Rear bearing shield of a 57 mm square stepper motor; 30,000 a year. Heights z run outward from the stator's face, x towards the cables.

- Stator: bore 35.2 mm; corners cut back to 19 mm from the axis
- Bearing 22 × 7 mm, stopped at z = 8.5; 43 N across, 49 N outward
- Coils and their board: ring 37.6 to 52.4 mm across, up to z = 8.8
- Four solder terminals on that board, x = 23.5, y = −4.5 to 2.1, reachable with the motor closed
- M3 tie screws at (25, −15.8) and every 90°, 8.5 mm in; M3 cover screws at (25, 15.8) and every 90°, from z = 11.5
- Encoder bracket on a face at z = 12.3: 15.95 mm pilot, M2.5 screws at x = ±14.3, 4.4 mm in
- Encoder cover: centres on 48.7 mm
- Cable clamp on the +x side: M2.5 screws at z = 4, y = ±11.25; 1.8 mm pegs at z = 7, y = ±9
- A rubber saddle hooks over an edge at z = 4.5, 12 mm wide

The terminals decide the shape. A window 12 mm wide, open to the side and the back, lies over them, so a cable is soldered without opening the bearings. The wall left below its sill, 4.5 mm high, carries the rubber saddle.

The cap is die-cast in A380 with the window and the coil room cored, then turned, drilled and tapped. The room is 9.8 mm deep, 1 mm more than the coil board needs. The bearing's boss stands inside it, lightened by six pockets.

The bearing pocket is 22.01 mm with its floor at 8.5 mm. That floor fixes the rotor's position, so it is turned, and 3.8 mm of metal lies behind it. A 16 mm hole through it takes the bracket's pilot and still leaves a 3 mm land for the bearing's outer ring. The spigot is 35.18 mm, 0.01 mm of play a side. A raised register of 48.4 mm, 0.8 mm high, centres the cover and forms the bracket's face.

The part in CadQuery (millimetres):

```python
"""Rear end cap."""

import math
import cadquery as cq

FRAME = 57
RELIEF_AT, RELIEF_R, EDGE_R = 19, 4.5, 1.5
REAR_L = 11.5
DRAFT = 1
CORE_DRAFT = 2
POCKET_DRAFT = 4
LEAD_IN, FLOOR_R = 0.3, 0.5
SCREW_OUT, SCREW_SIDE = 25, 15.8
M3 = 3
M25 = 2.5
M25_CORE = 2.05
ROOM_D = 53.4
REAR_ROOM = 9.8
BOSS_D, SPIGOT_D, SPIGOT_H = 36, 35.18, 1
KIDNEY_R, KIDNEY_W, KIDNEY_ARC, KIDNEY_DEPTH, KIDNEYS = 14.3, 2.8, 26, 6, 6
POCKET_D = 22.01  # H7
NOTCH_W, WINDOW_AT, SILL_H = 12, 21.5, 4.5
REGISTER_D, REGISTER_H, REAR_HOLE_D = 48.4, 0.8, 16
REAR_EDGE = 0.6
SHOE_AT = 19.5
BEARING_END = 8.5  # beyond each face of the stack
REAR_POCKET = BEARING_END
BRACKET_SCREW_R, BRACKET_THREAD_L, BRACKET_DRILL_L = KIDNEY_R, 5.5, 7
PEG_HOLE_D = 2
CAP_SCREWS = (4, 20)
CAP_SCREW_SIDE = 11.25
CAP_PEG_AT = 7
CAP_PEG_SIDE = 9


def lean(height, degrees=DRAFT):
    return height * math.tan(math.radians(degrees))


def turned(point, degrees):
    c, s = math.cos(math.radians(degrees)), math.sin(math.radians(degrees))
    return (point[0] * c - point[1] * s, point[0] * s + point[1] * c)


def frame_outline():
    """The square frame with its four reliefs."""
    out, wall = FRAME / 2, RELIEF_AT
    corner = [(out, wall), (wall, wall), (wall, out)]
    points = [turned(at, 90 * k) for k in range(4) for at in corner]
    reliefs = cq.selectors.BoxSelector((-wall - 1, -wall - 1, -1), (wall + 1, wall + 1, 1))
    return (
        cq.Sketch()
        .polygon(points + points[:1])
        .vertices("<X or >X or <Y or >Y")
        .fillet(EDGE_R)
        .reset()
        .vertices(reliefs)
        .fillet(RELIEF_R)
        .reset()
    )


def room(depth):
    """The ring in an end cap that takes the coil ends; the stack's face is at 0."""
    inner, outer, narrows = BOSS_D / 2, ROOM_D / 2, lean(depth, CORE_DRAFT)
    return (
        cq.Workplane("XZ")
        .polyline([(inner, 0), (outer, 0), (outer - narrows, depth), (inner + narrows, depth)])
        .close()
        .revolve(360, (0, 0, 0), (0, 1, 0))
        .faces(">Z")
        .edges()
        .fillet(FLOOR_R)
    )


def pocket(depth):
    r = POCKET_D / 2
    return (
        cq.Workplane("XZ")
        .polyline([(0, -SPIGOT_H), (r + LEAD_IN, -SPIGOT_H), (r, LEAD_IN - SPIGOT_H), (r, depth), (0, depth)])
        .close()
        .revolve(360, (0, 0, 0), (0, 1, 0))
    )


def kidney():
    """Cored pocket that keeps the wall of a bearing boss even."""
    height = KIDNEY_DEPTH + SPIGOT_H
    wide = KIDNEY_W / 2
    narrow = wide - lean(height, POCKET_DRAFT)
    section = cq.Workplane("XZ", origin=(KIDNEY_R, 0, -SPIGOT_H))
    middle = (
        section.polyline([(-wide, 0), (wide, 0), (narrow, height), (-narrow, height)])
        .close()
        .revolve(KIDNEY_ARC, (-KIDNEY_R, 0, 0), (-KIDNEY_R, 1, 0))
        .rotate((0, 0, 0), (0, 0, 1), -KIDNEY_ARC / 2)
    )
    end = (
        cq.Workplane("XZ", origin=(KIDNEY_R, 0, -SPIGOT_H))
        .polyline([(0, 0), (wide, 0), (narrow, height), (0, height)])
        .close()
        .revolve(180, (0, 0, 0), (0, 1, 0))
        .rotate((0, 0, 0), (0, 0, 1), KIDNEY_ARC / 2)
    )
    return middle.union(end).union(end.mirror("XZ"))


LEFT_HOLES = [turned((SCREW_OUT, SCREW_SIDE), 90 * k) for k in range(4)]
RIGHT_HOLES = [turned((SCREW_OUT, -SCREW_SIDE), 90 * k) for k in range(4)]
BRACKET_HOLES = [(BRACKET_SCREW_R, 0), (-BRACKET_SCREW_R, 0)]


def terminal_window():
    """Open to the side and the back, over the power terminals. The wall below its sill carries the grommet."""
    top = REAR_L + 2 * REGISTER_H
    outline = (
        cq.Sketch()
        .rect(NOTCH_W, NOTCH_W + 2 * lean(top - SILL_H, CORE_DRAFT))
        .vertices()
        .fillet(EDGE_R)
        .reset()
    )
    return (
        cq.Workplane(cq.Plane((WINDOW_AT + NOTCH_W / 2, 0, top), (1, 0, 0), (0, 0, -1)))
        .placeSketch(outline)
        .extrude(top - SILL_H, taper=CORE_DRAFT)
    )


def rear_end_cap_body():
    """Die-cast bearing shield with the terminal window, before it is drilled. The face on the stack is z = 0."""
    body = (
        cq.Workplane("XY")
        .placeSketch(frame_outline())
        .extrude(REAR_L, taper=DRAFT)
        .faces(">Z")
        .edges()
        .chamfer(REAR_EDGE)
        .faces(">Z")
        .workplane(origin=(0, 0, REAR_L))
        .circle(REGISTER_D / 2)
        .extrude(REGISTER_H)
        .faces("<Z")
        .workplane(origin=(0, 0, 0))
        .circle(SPIGOT_D / 2)
        .extrude(SPIGOT_H)
        .faces("<Z or >Z")
        .edges()
        .chamfer(LEAD_IN)
        .cut(room(REAR_ROOM))
        .cut(pocket(REAR_POCKET))
    )
    for k in range(KIDNEYS):
        body = body.cut(kidney().rotate((0, 0, 0), (0, 0, 1), (180 + 360 * k) / KIDNEYS))
    return body.cut(terminal_window())


cap = (
    rear_end_cap_body()
    .copyWorkplane(cq.Workplane("XY", origin=(0, 0, REAR_L + REGISTER_H)))
    .pushPoints([(0, 0)])
    .cskHole(REAR_HOLE_D, REAR_HOLE_D + 2 * LEAD_IN, 90)
    .pushPoints(BRACKET_HOLES)
    .hole(M25, BRACKET_THREAD_L)
    .pushPoints(BRACKET_HOLES)
    .hole(M25_CORE, BRACKET_DRILL_L)
    .pushPoints(LEFT_HOLES + RIGHT_HOLES)
    .hole(M3)
)

shoe_holes = (
    cq.Workplane("YZ")
    .workplane(offset=SHOE_AT)
    .pushPoints([(CAP_SCREW_SIDE, CAP_SCREWS[0]), (-CAP_SCREW_SIDE, CAP_SCREWS[0])])
    .circle(M25 / 2)
    .pushPoints([(CAP_PEG_SIDE, CAP_PEG_AT), (-CAP_PEG_SIDE, CAP_PEG_AT)])
    .circle(PEG_HOLE_D / 2)
    .extrude(FRAME / 2 - SHOE_AT)
)

result = cap.cut(shoe_holes)
```
